- Links the outermost cross tube of a cart's lower frame to the next one inward.
- Datum: midway between the two cross tubes, on this member's axis.
- The cross tubes are 40 mm square stainless, 4 mm wall, with corners rounded to 5 mm, and their facing sides stand at ±295 mm. Both ends are welded to them.
- Outboard, the cross tubes' flat faces end 20.7 mm from the axis.
- Load: a buffer hits the outer cross tube with 12.4 kN at its middle. Two of these members share it, 6.2 kN each along the axis.
- It also helps to brace the frame under the payload; a load test of the whole frame settles that.
- Outdoors, in spray from the road. 12 a year.

The buffer's push is the load that can be put in figures. A 40 × 40 × 4 mm tube has about 555 mm² of steel, so 6.2 kN gives 11 MPa. Strength along the axis doesn't decide the size; the joints and the frame's stiffness do.

I use the cross tubes' own section. The tops and undersides then lie flush, and equal walls weld together evenly. The cross tubes' corners are rounded to 5 mm, so only the middle 30 mm of the height meets flat. Along the top and the underside the weld must fill a gap that opens to 5 mm at the outside. At 40 mm the tube's outer side is 20 mm from the axis, so it still lands on the flat face with 0.7 mm to spare. A wider tube on this axis would hang over the edge.

It is sawn square to 590 mm, the distance between the cross tubes, from 304 stainless like its neighbours.

Welding closes both ends, so a 4 mm hole in the middle of the underside lets hot air out during welding and water out later.

CAD program (build123d, mm):

```python
"""End chord."""

from functools import cache
from build123d import *

TUBE_WALL = 3
LIGHT_TUBE, LIGHT_WALL, LIGHT_R = 40, 4, 5
FRAME_L = 2140
MID_Y = 420
VENT_D = 4  # vent and drain in each closed tube
END_Y = FRAME_L / 2 - LIGHT_TUBE / 2
END_CHORD_L = END_Y - MID_Y - LIGHT_TUBE
UP = (Align.CENTER, Align.CENTER, Align.MIN)


def box_section(w, h, wall, r):
    with BuildSketch() as section:
        RectangleRounded(w, h, r)
        RectangleRounded(w - 2 * wall, h - 2 * wall, r - wall, mode=Mode.SUBTRACT)
    return section.sketch


def at(point, z_dir=(0, 0, 1), x_dir=None):
    """A place whose z points along z_dir."""
    return Plane(origin=point, x_dir=x_dir, z_dir=z_dir).location


def tube(section, length, holes=()):
    """A tube along x whose underside is -y; holes are (x, diameter, depth from the underside)."""
    with BuildPart() as piece:
        extrude(Plane.YZ * section, length / 2, both=True)
        for x, d, depth in holes:
            with Locations(at((x, section.bounding_box().min.X, 0), (0, 1, 0))):
                Cylinder(d / 2, depth, align=UP, mode=Mode.SUBTRACT)
    return piece.part


LIGHT = (LIGHT_TUBE, LIGHT_TUBE, LIGHT_WALL, LIGHT_R)
VENT = [(0, VENT_D, 2 * TUBE_WALL)]


@cache
def make_end_chord():
    return tube(box_section(*LIGHT), END_CHORD_L, VENT)


result = make_end_chord()
```
